This piece carries the cable side of a robot's shoulder from a turret face at y 86; from the shoulder axis, x forward and z up, the turret has M8 threads at x −148 and −36, z −199.5, −175.5 and −151.5, 8 mm dowels at the same x, z −131.5, and a cable opening round (−92, −177.5). It holds a journal at y 96 (96.6 mm pilot, with 0.4 mm of play so that it centres itself on its bearing, six M5 on a 108 mm circle from 30°, 8 mm dowels at x ±56, their holes reamed through both parts once it is screwed down, flange cut flat 52 mm from the axis toward the stop pin), a 6 mm zero pin at (0, −68) and a 20 mm stop pin at (33, 57), loaded with 24 kN, 15.5 mm inside y 86. The arm swings −60° to 120°, its housing passing 92.8 mm from the axis; four 7 mm looms run from opening to journal under a cover; 60 a year.

The stop pin decides the thickness. Seated 35 mm deep, it loads the seat's edge with 24,000 / (20 × 35) × (1 + 6 × 33 / 35) = 228 MPa, which 6061-T6 bears; 20 mm would give about 520. So the cheek is 38 mm thick and stays solid beyond the journal's flat. A 6.6 mm hole behind the seat lets the pin be driven out.

The rest is a milled tray with a 10 mm floor and 12 mm walls, in which the looms lie. A 44 × 56 mm window lets them in, and an M5 thread takes their clamp.

The outline is a slot of 88 mm radius, 200 mm between centres. It leans 30° forward, so the arm ends its travel square to it on both sides, and the housing passes 4.8 mm outside. The inner edge is chamfered 1.5 mm for the overrun into the stop. Four M5 threads in the rim hold the cover.

The model, in build123d:

```python
"""Cable cheek."""

import math
from collections import namedtuple
from build123d import *

SHOULDER_X, SHOULDER_Z = 92, 587
J2_RANGE = (-60, 120)
ZERO_PIN = 6
PITCH = {3: 0.5, 4: 0.7, 5: 0.8, 6: 1, 8: 1.25, 10: 1.5, 16: 2}
CORE = {3: 2.5, 4: 3.3, 5: 4.2, 6: 5, 8: 6.8}
CLEAR = {3: 3.4, 4: 4.5, 5: 5.5, 6: 6.6, 8: 9, 10: 11, 16: 18}
LEAD = 0.5  # lead-in chamfer of seats, pilots and shaft ends
DOWEL_PLAY = 0.04  # in the reamed hole of the piece that comes off


def sin(a):
    return math.sin(math.radians(a))


def cos(a):
    return math.cos(math.radians(a))


def ring(d, count, start=0):
    return [(d / 2 * cos(start + 360 * k / count), d / 2 * sin(start + 360 * k / count)) for k in range(count)]


def grid(us, vs):
    return [(u, v) for u in us for v in vs]


def both(size):
    return -size, size


Motor = namedtuple("Motor", "watts side length flange pilot boss cord circle screw shaft reach key end grams")
M750 = Motor(750, 80, 144, 8, 70, 3, 0, 90, 6, 19, 40, 6, 6, 2800)
Gear = namedtuple("Gear", "size ratio flange thick length body pilot boss cord circle screw count start "
                          "output centre out_circle out_screw out_count out_depth cup disc hub grams")
G32 = Gear(32, 100, 138, 12, 57, 113, 90, 3, 1.5, 125, 6, 12, 15, 96, 26, 55, 10, 8, 16, 82, 11, 20, 3200)
Bearing = namedtuple("Bearing", "name bore outer width grams")
B6802, B6805 = INPUT_BEARINGS = Bearing("6802", 15, 24, 5, 7), Bearing("6805", 25, 37, 7, 22)
B6012 = Bearing("6012", 60, 95, 18, 415)  # static rating 23 kN
Belt = namedtuple("Belt", "pitch teeth width small large")
J2_BELT = Belt(5, 113, 15, 30, 36)
Key = namedtuple("Key", "w length shaft z")
Spring = namedtuple("Spring", "bore outer free newtons")
Hub = namedtuple("Hub", "top screw length count circle pin pin_l")
Stage = namedtuple("Stage", "bearing first gap spring clip groove clip_bore mouth boss collar wave wave_end end key pulley_at hub")
LARGE_STAGE = Stage(B6805, 6, 4.5, Spring(32, 36.5, 8, 150), 1.5, 39, 32, 33.5, 43, 28.5, 14, 19.5, 5, Key(5, 14, 14, -10), 11, Hub(31, 4, 10, 3, 16, 4, 10))
Plate = namedtuple("Plate", "w h corner thick screw ears slot")


def leaned(points):
    """(x, z) about the shoulder, in the frame of the cheeks, which are drawn upright."""
    return [(x * cos(CHEEK_LEAN) - z * sin(CHEEK_LEAN), x * sin(CHEEK_LEAN) + z * cos(CHEEK_LEAN)) for x, z in points]


def pressed(d):
    """The reamed hole that grips a pin."""
    return d - round(0.002 * d + 0.008, 2)


def centres(belt):
    """Distance between the two pulleys of a belt."""
    straight = belt.pitch * (belt.teeth - (belt.small + belt.large) / 2)
    step = belt.pitch * (belt.large - belt.small) / math.pi
    return round((straight + math.sqrt(straight ** 2 - 2 * step ** 2)) / 4, 1)


TURRET_FLAT = 86
CHEEK_R, CHEEK_L, CHEEK_LEAN = 88, 200, 30
FAR_CHEEK = 124
CHEEK_EDGE = 1.5  # the chamfer toward the arm; it clears the elbow housing's cove over the stroke of the J2 stop
CHEEK_WALL, CHEEK_FLOOR = 12, 10
CHEEK_BOSS = 52.5
BOSS_CORNER = 11
PIN_SEAT, PIN_DRIFT = 35, 6.6  # the pin is pressed to the floor of its seat, and driven out through a hole
CHEEK_COVER_SCREWS = grid(both(82), (-2, -196))
J2_MOTOR = (-SHOULDER_X, -round(math.sqrt(centres(J2_BELT) ** 2 - SHOULDER_X ** 2), 1))  # on the J1 axis
CABLE_WINDOW = (44, 56, 9)
CABLE_WINDOW_AT = -12
CHEEK_SCREWS, CHEEK_DOWELS = grid(both(56), (-22, 2, 26)), grid(both(56), [46])  # about the J2 motor
J2_PLATE = Plate(80, 126, 20, 6, 6, grid(both(16), both(54)), 90 + math.degrees(math.atan2(J2_MOTOR[0], -J2_MOTOR[1])))
ARM_HALF = 82
Journal = namedtuple("Journal", "flange thick pilot pilot_l bore circle screw count dowels liner")
Liner = namedtuple("Liner", "bore length flange")  # a flanged plastic bush, in which the looms twist
Stop = namedtuple("Stop", "r at pin length groove depth buffer")
Joint = namedtuple("Joint", "name range gear motor belt plate stage cap rim seat face floor back room deep bearing journal stop zero")
J2 = Joint("J2", J2_RANGE, G32, M750, J2_BELT, J2_PLATE, LARGE_STAGE, 8, 4, TURRET_FLAT + CHEEK_FLOOR, ARM_HALF, TURRET_FLAT + CHEEK_FLOOR, 35, 77, 16,
           B6012, Journal(126, 6, 97, 8, 44, 108, 5, 6, 112, Liner(40, 40, 52)), Stop(66, CHEEK_LEAN, 20, 60, 28, 24, 57), (0, -68))
JOURNAL_DOWEL = (8, 16)
Clip = namedtuple("Clip", "bore wall width reach foot screw")
ARM_CLAMP = Clip(16, 2.5, 12, 17.5, 1.6, 5)
CHEEK_FOOT = 392
CHEEK_CLAMP_R = 160
CHEEK_RUN = math.degrees(math.atan2(SHOULDER_X, SHOULDER_Z - CHEEK_FOOT))
DOWN = (Align.CENTER, Align.CENTER, Align.MAX)
CUT, HERE = Mode.SUBTRACT, [(0, 0)]


def at_y(y, out, points=HERE):
    return [Location(Plane((x, y, z), (1, 0, 0), (0, out, 0))) for x, z in points]


def about(centre, points):
    return [(centre[0] + u, centre[1] + v) for u, v in points]


def hole(places, d, depth, lead=0):
    with Locations(*places):
        Cylinder(d / 2, depth, align=DOWN, mode=CUT)
        if lead:
            Cone(d / 2, d / 2 + lead, lead, align=DOWN, mode=CUT)


def tapped(places, m, depth):
    """A blind thread, drilled 2.5 pitches deeper."""
    hole(places, m, depth)
    hole(places, CORE[m], depth + 2.5 * PITCH[m])


def along_y(sketch, y0, y1, mode=Mode.ADD):
    extrude(Plane.XZ.offset(-y0) * sketch, amount=y1 - y0, dir=(0, 1, 0), mode=mode)


def span(u0, u1, v0, v1, corner=0):
    with BuildSketch() as s:
        with Locations(((u0 + u1) / 2, (v0 + v1) / 2)):
            RectangleRounded(u1 - u0, v1 - v0, corner) if corner else Rectangle(u1 - u0, v1 - v0)
    return s.sketch


def window(w, h, corner=0, at=(0, 0)):
    return span(at[0] - w / 2, at[0] + w / 2, at[1] - h / 2, at[1] + h / 2, corner)


def journal_screws(j):
    return ring(j.journal.circle, j.journal.count, 0 if j.journal.count == 6 else 45)


def journal_dowels(j, side=1):
    """In the journal's flange; side -1: in its link, which faces it."""
    return ring(j.journal.dowels, 2, side * 150) if j.journal.dowels else []


def journal_seat(j, inner, zero, centre=(0, 0), thread=0):
    """In the outer link's far wall, whose inner face lies at y = inner."""
    hole(at_y(j.floor, 1, [centre]), j.journal.pilot, j.floor - inner, LEAD)
    hole(at_y(j.floor, 1, about(centre, zero)), ZERO_PIN, j.floor - inner)
    places = at_y(j.floor, 1, about(centre, journal_screws(j)))
    tapped(places, j.journal.screw, thread) if thread else hole(places, j.journal.screw, j.floor - inner)
    if j.journal.dowels:
        hole(at_y(j.floor, 1, about(centre, journal_dowels(j, -1))), pressed(JOURNAL_DOWEL[0]), j.floor - inner)


def clip_screw(place, clip, rise=0):
    """A clip's looms run along x of its place, and its screw stands toward -y."""
    return place * Pos(0, -clip.reach, rise)


def cheek_outline(inset=0):
    with BuildSketch() as s:
        with Locations((0, -CHEEK_L / 2)):
            SlotCenterToCenter(CHEEK_L, 2 * (CHEEK_R - inset), rotation=90)
    return s.sketch


def far_tray():
    with BuildSketch() as s:
        add(cheek_outline(CHEEK_WALL))
        add(span(*both(CHEEK_R), CHEEK_BOSS, CHEEK_R), mode=CUT)
        fillet(s.vertices().group_by(Axis.Y)[-1], BOSS_CORNER)
    return s.sketch


def cheek_tray(out, outer, tray):
    floor = TURRET_FLAT + CHEEK_FLOOR
    along_y(cheek_outline(), *sorted((out * TURRET_FLAT, out * outer)))
    chamfer(faces().sort_by(Axis.Y)[0 if out > 0 else -1].edges(), CHEEK_EDGE)
    along_y(tray, *sorted((out * floor, out * outer)), CUT)
    hole(at_y(out * floor, out, leaned(about(J2_MOTOR, CHEEK_SCREWS))), CLEAR[8], CHEEK_FLOOR)
    hole(at_y(out * floor, out, leaned(about(J2_MOTOR, CHEEK_DOWELS))), 8 + DOWEL_PLAY, CHEEK_FLOOR)
    tapped(at_y(out * outer, out, CHEEK_COVER_SCREWS), 5, 10)


CHEEK_CLAMP_AT = Rot(0, CHEEK_RUN - CHEEK_LEAN, 0) * at_y(J2.floor, 1, [(0, -CHEEK_CLAMP_R)])[0] * Rot(0, 0, -90)


def cable_window():
    return Rot(0, 0, CHEEK_LEAN) * window(*CABLE_WINDOW, at=(J2_MOTOR[0], J2_MOTOR[1] + CABLE_WINDOW_AT))


with BuildPart() as p:
    cheek_tray(1, FAR_CHEEK, far_tray())
    journal_seat(J2, TURRET_FLAT, leaned([J2.zero]))
    hole(at_y(TURRET_FLAT, -1, [(0, J2.stop.r)]), pressed(J2.stop.pin), PIN_SEAT)
    hole(at_y(FAR_CHEEK, 1, [(0, J2.stop.r)]), PIN_DRIFT, FAR_CHEEK - TURRET_FLAT)
    along_y(cable_window(), TURRET_FLAT, J2.floor, CUT)
    hole([clip_screw(CHEEK_CLAMP_AT, ARM_CLAMP)], ARM_CLAMP.screw, CHEEK_FLOOR)

result = p.part
```
